- Clamps the front rubber blade of a robot's squeegee to its bar, and is taken off by hand whenever the blade is changed.
- Datum: the floor, at the squeegee's centre.
- The bar's front face is upright and hollow-curved with a radius of 1,068 mm. It reaches 284 mm to each side and from 33 to 58.4 mm in height.
- The blade is 3 mm thick, reaches 286 mm to each side and lies against this face, from the floor to the bar's top.
- Four M4 studs with 16 mm knurled nuts stand 45 and 135 mm to each side, and four M4 pegs 200 and 243 mm to each side, all 46 mm above the floor. They stand square to the bar's curved face; the studs reach 16 mm out of it, the pegs 4.5 mm. Each nut bears with a collar of 8 mm.
- At least 10 mm must stay free above the floor.
- Dirty water and detergent; bare fingers.
- 1,500 per year.

Nuts alone would pinch the rubber at four spots and let it gape between them. A continuous metal strip spreads their force along the blade.

I use 1.52 mm stainless sheet, laser cut flat and then rolled to a radius of 1,063.5 mm at its front face, which is the bar's radius less blade and band. Rolled beforehand, it lies against the rubber without being forced into the curve by the nuts.

It runs the blade's full width, from 12 mm above the floor to the bar's top. The nuts' 8 mm collars, centred at 46 mm, lie wholly within its height. Four level slots of 4.5 x 8 mm pass the studs, and four round holes of 5 mm the pegs. Only the inner four carry nuts; the pegs locate the ends, so a blade change means four nuts and no tool. The last 150 mm on each side rely on the strip's own stiffness.

With round holes of 4.5 mm, the strip would jam on its studs when pulled straight off, and come free only if it was bent. The studs stand square to the curve, so the tips of the outer two lie 1.6 mm nearer the middle than their holes, which would have 0.25 mm of play. The slots leave each stud 2 mm to either side. The outer pegs lean too, by 0.36 mm over the strip's thickness, so the pegs' holes have 0.5 mm of play; they are round and still locate the strip. The nuts' collars bear only above and below the slots, on 19 mm² each. At some 600 N from a nut tightened by hand, that is 32 MPa, which the steel bears easily.

Because fingers handle it, its outer edges are broken by 0.3 mm when the strip is polished. Square corners would scratch, so all four are rounded to a radius of 3 mm in the laser cut.

CAD program (CadQuery, mm):

```python
"""Front band. z = 0 is the floor; the origin is the centre of the bar's curve, 1,068 mm in front of the middle of its face."""

import math
import cadquery as cq

EDGE_BREAK = 0.3  # on cut edges that a hand meets
CORNER = 3  # radius of the strip's corners, for the same hand
LIGHT = 1.52
RUBBER = 3
CLEAR = {3: 3.4, 4: 4.5, 5: 5.5, 6: 6.6, 8: 9}
BAR_HALF, BAR_Z, BAR_T = 286, 33, 25.4
BAR_TOP = BAR_Z + BAR_T
FRONT_ARC = (293, 1068)  # place along the robot, which isn't used here, and radius
BAND_Z, BAND_SCREW_Z = 12, 46
STUD_SLOT, PEG_HOLE = (8, CLEAR[4]), 5  # studs and pegs lean toward the middle, and the strip must come straight off them
FRONT_STUDS, FRONT_PEGS = (45, 135), (200, 243)  # y; knurled nuts hold the bands, so that a blade is changed by hand
SIDES = (-1, 1)


def curved_strip(radius, thick, z0, z1, half_angle, screws, z, edge_break, corner, hole, slotted):
    """A strip rolled about z, with its inner face at the radius and its middle on +x."""
    strip = (
        cq.Workplane("XZ")
        .moveTo(radius + thick / 2, (z0 + z1) / 2)
        .rect(thick, z1 - z0)
        .revolve(2 * half_angle, (0, 0, 0), (0, 1, 0))
        .rotate((0, 0, 0), (0, 0, 1), -half_angle)
    )
    strip = strip.edges().filter(lambda e: e.Length() < 2 * thick).fillet(corner)
    strip = strip.edges().filter(lambda e: e.Length() > 2 * thick).chamfer(edge_break)

    middle = cq.Workplane("YZ", origin=(radius - 1, 0, z))
    round_hole = middle.circle(hole / 2).extrude(thick + 2)
    slot = middle.slot2D(*STUD_SLOT).extrude(thick + 2)
    for a in screws:
        strip = strip.cut(round_hole.rotate((0, 0, 0), (0, 0, 1), a))
    for a in slotted:  # level slots
        strip = strip.cut(slot.rotate((0, 0, 0), (0, 0, 1), a))
    return strip


def arc_angle(y, arc):
    return math.degrees(math.asin(y / arc[1]))


STUD_ANGLES = [s * arc_angle(y, FRONT_ARC) for y in FRONT_STUDS for s in SIDES]
PEG_ANGLES = [s * arc_angle(y, FRONT_ARC) for y in FRONT_PEGS for s in SIDES]
FRONT_END = arc_angle(BAR_HALF, FRONT_ARC)

result = curved_strip(
    FRONT_ARC[1] - RUBBER - LIGHT, LIGHT, BAND_Z, BAR_TOP, FRONT_END, PEG_ANGLES, BAND_SCREW_Z,
    edge_break=EDGE_BREAK, corner=CORNER, hole=PEG_HOLE, slotted=STUD_ANGLES,
)
```
